- Moving plate of a holding brake: springs push it against a friction disc, and a magnet pulls it off.
- Travel: 0.2 mm along the motor's axis, which is the datum for all radii here.
- Magnet side: pole rings from 35.5 to 47 mm and from 60 to 74 mm radius. Six springs of 200 N press at 67 mm radius. Flux at pull-in is about 2.3 mWb.
- Disc side: a lining from 44 to 59 mm radius. The brake gives up to 45 N m, half of it through this plate.
- Three fixed steel posts, 10 mm across, stand at 66 mm radius, 120° apart. They may guide it and stop it from turning.
- A toothed hub, 70 mm across, turns inside it.
- Wires pass outside 78 mm radius.
- Dry, up to 120 °C; 6,000 a year.

This plate is both a magnetic path and a friction face. Mild steel S235 serves both, laser-cut from plate and then ground on both faces, since a 0.2 mm travel leaves nothing for warp.

It is a ring of 148 mm outside and 74 mm bore, which reaches the outer pole's rim and clears the turning hub by 2 mm. At 7.6 mm thick it offers 2π × 47 × 7.6 = 2,240 mm² at the inner pole's edge. The flux there is 1.0 T, so the iron costs the coil little.

Three slots, 10.3 mm wide and open to the rim, slide on the posts with 0.15 mm of play a side. Half of 45 N m puts 22.5 / 0.066 / 3 = 114 N on each, a light load on a 7.6 mm edge. The slots end at 60.9 mm radius, so the friction face, which stops at 59, stays whole.

The part in FreeCAD (millimetres):

```python
"""Armature."""

import math
import FreeCAD as App
import Part
from FreeCAD import Vector

BRAKE_D = 148
ARMATURE_T = 7.6
ARMATURE_BORE = 74
BRAKE_SCREW_R = 66
BRAKE_SCREW_ANGLE = 30
SPACER_D = 10
SPACER_PLAY = 0.3

Z = Vector(0, 0, 1)


def ring(outer, inner, height):
    disc = Part.makeCylinder(outer / 2, height)
    return disc.cut(Part.makeCylinder(inner / 2, height))


# the seam of the rim lies in the first slot
armature = ring(BRAKE_D, ARMATURE_BORE, ARMATURE_T).rotated(Vector(), Z, BRAKE_SCREW_ANGLE)

# the spacers take the torque
r = (SPACER_D + SPACER_PLAY) / 2
x0 = BRAKE_SCREW_R
x1 = BRAKE_SCREW_R + 2 * SPACER_D
slot_wire = Part.Wire([
    Part.Arc(Vector(x0, r, 0), Vector(x0 - r, 0, 0), Vector(x0, -r, 0)).toShape(),
    Part.LineSegment(Vector(x0, -r, 0), Vector(x1, -r, 0)).toShape(),
    Part.LineSegment(Vector(x1, -r, 0), Vector(x1, r, 0)).toShape(),
    Part.LineSegment(Vector(x1, r, 0), Vector(x0, r, 0)).toShape(),
])
slot = Part.Face(slot_wire).extrude(Vector(0, 0, ARMATURE_T))
for i in range(3):
    armature = armature.cut(slot.rotated(Vector(), Z, BRAKE_SCREW_ANGLE + i * 120))

# upright edges where the slots open through the rim
corners = [
    e for e in armature.Edges
    if math.hypot(e.CenterOfMass.x, e.CenterOfMass.y) > BRAKE_D / 2 - 0.01
    and abs(e.BoundBox.ZLength - ARMATURE_T) < 0.01
]
armature = armature.makeFillet(1.5, corners)

result = armature
Part.show(result)
```
